When a fitter tightens the nut on a flowmeter's compression fitting, this part has two things to do. It passes the nut's push to a PTFE seal, and it holds the 15 mm probe tube against the gas, which pushes it out with 425 N on test. The tube must come free again when the nut is eased, without bite marks.

Heights are from the seal's flat top, with the nut hand-tight:
- The seal is a ring of 19 mm outside and 15 mm inside, in a steel bore of 19 mm that ends at 3 mm.
- Above that bore the nut leaves a space of 22.5 mm diameter.
- The nut's inner cone begins at 9 mm, where it is 18.5 mm wide. It narrows upward at 15 degrees to the axis and ends at 12.5 mm.

At 20 N m the nut pushes down with 4.2 kN. Its cone is greased; the tube is dry. The parts may reach 200 °C, outdoors. Plan for 3,000 a year.

A slit collet on a closed ring meets both demands: it closes on the tube over a smooth bore and springs open when the nut is eased. I turn it from 316 and slit it along one side.

**Grip.** Its top has the nut's 15 degree cone. With friction of 0.1 on the grease, 4.2 kN becomes about 4.2 / tan 20.7° = 11 kN on the tube, less what closes the collet. Friction of only 0.1 on the tube then holds 1.1 kN, against 425 N. The cone narrows upward, so a tube that starts to lift pulls the collet tighter.

**Closing.** The bore is 15.1 mm. To reach the tube the slit must close by π x 0.1 = 0.3 mm, and it is 0.8 mm wide.

**Waist.** From 2.5 to 8 mm the wall is only 0.9 mm, against 1.7 mm at the head. Bending stiffness goes with the cube, so this length is about seven times softer and takes less of the nut's push.

**Foot.** At 18.9 mm it fits the 19 mm bore, but the slit runs through it and by itself would leave a gap of up to 0.8 mm over the seal. The nut's 4.2 kN on the seal's 107 mm² is up to 39 MPa, and at 200 °C PTFE creeps out through such a gap, so that seal and grip slacken. So the foot starts at 1 mm and stands on a closed ring of 316, 18.9 mm outside, 15.1 mm inside and 1 mm thick, which leaves the PTFE no gap over 0.1 mm. Both edges of the ring's bore have the collet's 0.3 mm chamfer, so that the tube doesn't catch and the ring fits either way up. The ring is a piece of its own, turned from the same bar and laid on the seal before the collet; the model below is the collet alone.

The part in build123d (millimetres):

```python
"""Follower. A slit collet. The nut's greased cone closes it on the dry tube, and gas that lifts ferrule and tube wedges it tighter."""

from math import radians, tan
from build123d import *

FERRULE_D = 19
BACKING_T = 1  # the closed ring between seal and foot, a piece of its own; heights are from the seal's top
FOLLOWER_L, FOLLOWER_BORE, WAIST_D, WAIST_Z0, WAIST_Z1, SLIT = 12, 15.1, 16.9, 2.5, 8, 0.8
WEDGE_D, WEDGE_Z, WEDGE_ANGLE = 18.5, 9, 15  # the cone of follower and nut, at its wide end
UP = (Align.CENTER, Align.CENTER, Align.MIN)
CUT = Mode.SUBTRACT


def section(*points):
    """Half section through (diameter, z) points, to revolve about z."""
    with BuildSketch(Plane.XZ) as half:
        Polygon(*[(d / 2, z) for d, z in points], align=None)
    return half.sketch


def wedge(z0, z1):
    return [(WEDGE_D, z0), (WEDGE_D - 2 * (z1 - z0) * tan(radians(WEDGE_ANGLE)), z1)]


foot = FERRULE_D - 0.1
with BuildPart() as follower:
    revolve(section((FOLLOWER_BORE + 0.6, BACKING_T), (foot, BACKING_T), (foot, WAIST_Z0), (WAIST_D, WAIST_Z0), (WAIST_D, WAIST_Z1),
                    (WEDGE_D, WAIST_Z1), *wedge(WEDGE_Z, FOLLOWER_L), (FOLLOWER_BORE + 0.6, FOLLOWER_L),
                    (FOLLOWER_BORE, FOLLOWER_L - 0.3), (FOLLOWER_BORE, BACKING_T + 0.3)), Axis.Z)
    with Locations((foot / 2, 0)):
        Box(foot, SLIT, FOLLOWER_L, align=UP, mode=CUT)

result = follower.part
```
